- The battery of an indoor robot is changed through an opening in its tail. This part closes that opening and must come off by hand, without tools.
- Datum: the floor under the drive axle; heights from the floor, widths from the vehicle's middle.
- Surrounding cover: its opening is 257 mm wide, with a lower edge at 111 mm and 12 mm corners. Its outside is a double curve, in plan an arc of about 404 mm radius, 344 mm behind the axle at 205 mm height.
- Cover above: its lower edge is at 325 mm.
- The surfaces must run through without a step.
- Holding points: magnets on the inside, 118 mm to either side, at 151 and 306 mm height; pegs 116 mm to either side at 139 mm.
- Environment: wiped clean, sometimes dropped.
- Quantity: 200 a year.

The surface must continue that of the cover around it, so the simplest way is to form this part in the same tool and rout it out. At 200 a year that also saves a tool. The material is ABS with a 3 mm wall, which survives a drop.

The outline leaves an even seam of about 1 mm: 255 mm wide in the 257 mm opening, from 112 to 324 mm high, with lower corners of 11.5 mm inside the 12 mm ones. There is no turned edge. The double curve stiffens the shell, and magnets near all four corners hold it. They fit inside the edge: 118 + 7.5 = 125.5 mm for a 15 mm magnet, against a half width of 127.5 mm.

For the hand, the upper edge has a notch 50 mm wide and 20 mm deep with 8 mm corners. Two or three fingers hook behind it and tip the cover off its upper magnets first, after which it draws off the pegs.

The part in build123d (millimetres):

```python
"""Battery cover."""

import functools
import math
from build123d import *

X, Y, Z = Vector(1, 0, 0), Vector(0, 1, 0), Vector(0, 0, 1)
FAR = 1000  # reaches past any piece
WALL = 3  # formed ABS covers
SEAM = 1
SIDE_Y, HEM_Z, BASE_TOP = 237, 40, 370
EDGE_R = 4
CREASE_R = 20
SIDE_DEPTH = 17
HATCH_Z = 324
TAIL_ROWS = ((HEM_Z, 340, 293, 211), (205, 344, 297, 240), (BASE_TOP, 330, 282, 196))
CREASE_Y = 189
LIP_END = 190
TAIL_SCOOP = (331, 54, 64, 110)
SCOOP_R, SCOOP_DRAFT = 24, 30
DOOR_Y, DOOR_Z, DOOR_R = 128, 112, 12  # battery cover
FINGER_NOTCH = (50, 20, 8)  # width, depth and corners of the grip in its upper edge


def across(axis, at):
    """The sketch plane square to an axis. Its coordinates are (y, z), (x, z) or (x, y)."""
    return Plane.YZ.offset(at) if axis == X else Plane.XZ.offset(-at) if axis == Y else Plane.XY.offset(at)


def both(half):
    return -half, half


THROUGH = both(FAR)


def prism(axis, span, outline, radius=0, mode=Mode.ADD):
    with BuildSketch(across(axis, span[0])) as sketch:
        Polygon(*outline, align=None)
        if radius:
            fillet(sketch.vertices(), radius)
    extrude(sketch.sketch, span[1] - span[0], dir=axis, mode=mode)


def block(x, y, z, radius=0, axis=Z, mode=Mode.ADD):
    """A block between two sizes on each axis, its edges along one axis rounded."""
    span, u, v = (x, y, z) if axis == X else (y, x, z) if axis == Y else (z, x, y)
    prism(axis, span, [(u[0], v[0]), (u[1], v[0]), (u[1], v[1]), (u[0], v[1])], radius, mode)


def row_at(rows, z):
    """Apex, crease and side at any height, on the parabola through the three rows."""
    weights = [math.prod((z - other[0]) / (row[0] - other[0]) for other in rows if other is not row) for row in rows]
    return [sum(w * row[k] for w, row in zip(weights, rows)) for k in (1, 2, 3)]


def arc_radius(apex, x, y):
    return (y**2 + (apex - x) ** 2) / (2 * (apex - x))


def end_outline(rows, z, inset=0):
    """An end cover seen from above: an arc between two facets, which run on past the sides."""
    apex, crease, side = row_at(rows, z)
    wide = SIDE_Y + 2 * SIDE_DEPTH
    end = crease + (side - crease) * (wide - CREASE_Y) / (SIDE_Y - CREASE_Y)
    with BuildSketch(Plane.XY.offset(z)) as outline:
        with BuildLine():
            ThreePointArc((crease, -CREASE_Y), (apex, 0), (crease, CREASE_Y))
            Polyline((crease, CREASE_Y), (end, wide), (0, wide), (0, -wide), (end, -wide), (crease, -CREASE_Y))
        make_face()
        fillet(outline.vertices().group_by(Axis.X)[-1], CREASE_R)
        if inset:
            offset(amount=-inset, kind=Kind.INTERSECTION)
    return outline.sketch


@functools.cache
def end_body(rows, inset, low, high, edge=0):
    with BuildPart() as body:
        loft([end_outline(rows, low + (high - low) * k / 4, inset) for k in range(5)])
        if edge:
            fillet([e for e in body.edges().group_by(Axis.Z)[-1] if e.center().X > LIP_END], edge)
    return body.part


def scoop_radius(rows, scoop):
    return arc_radius(*row_at(rows, scoop[1])[:2], CREASE_Y) - SIDE_DEPTH


def scoop_body(rows, scoop, inset):
    """The recess low in an end cover: a curved floor, a bevel above it, and rounded ends."""
    floor, low, high, half = scoop
    radius, deep = scoop_radius(rows, scoop), 2 * SIDE_DEPTH
    rise, wider = (high - low) / (row_at(rows, high)[0] - floor), inset / math.cos(math.radians(SCOOP_DRAFT))
    with BuildPart() as recess:
        with BuildSketch(Plane.XZ) as section:
            Polygon((floor, 0), (floor + deep, 0), (floor + deep, low + deep * rise), (floor, low), align=None)
            if inset:
                offset(amount=inset, kind=Kind.INTERSECTION)
            fillet(section.vertices().sort_by_distance((floor, low))[0], EDGE_R)
        revolve(axis=Axis((floor - radius, 0, 0), Z))
        with BuildSketch(across(X, floor - deep)):
            with Locations((0, (low - SCOOP_R) / 2)):
                RectangleRounded(2 * (half + wider) - SIDE_DEPTH, low + SCOOP_R / 2 + 2 * wider, SCOOP_R / 2 + wider)
        extrude(amount=3 * deep, taper=-SCOOP_DRAFT, mode=Mode.INTERSECT)
        if inset:
            fillet(recess.edges().filter_by(Axis.Z).group_by(Axis.X)[0], inset)
    return recess.part


@functools.cache
def tail_body(inset):
    with BuildPart() as body:
        add(end_body(TAIL_ROWS, inset, HEM_Z - SIDE_DEPTH - inset, HATCH_Z + SIDE_DEPTH + inset))
        add(scoop_body(TAIL_ROWS, TAIL_SCOOP, inset), mode=Mode.SUBTRACT)
    return body.part


with BuildPart() as cover:
    add(tail_body(0))
    add(tail_body(WALL), mode=Mode.SUBTRACT)
    block((LIP_END, FAR), both(DOOR_Y - SEAM / 2), (DOOR_Z, FAR), DOOR_R - SEAM / 2, X, Mode.INTERSECT)
    block(THROUGH, THROUGH, (HATCH_Z, FAR), mode=Mode.SUBTRACT)
    block(THROUGH, both(FINGER_NOTCH[0] / 2), (HATCH_Z - FINGER_NOTCH[1], FAR), FINGER_NOTCH[2], X, Mode.SUBTRACT)

result = cover.part
```
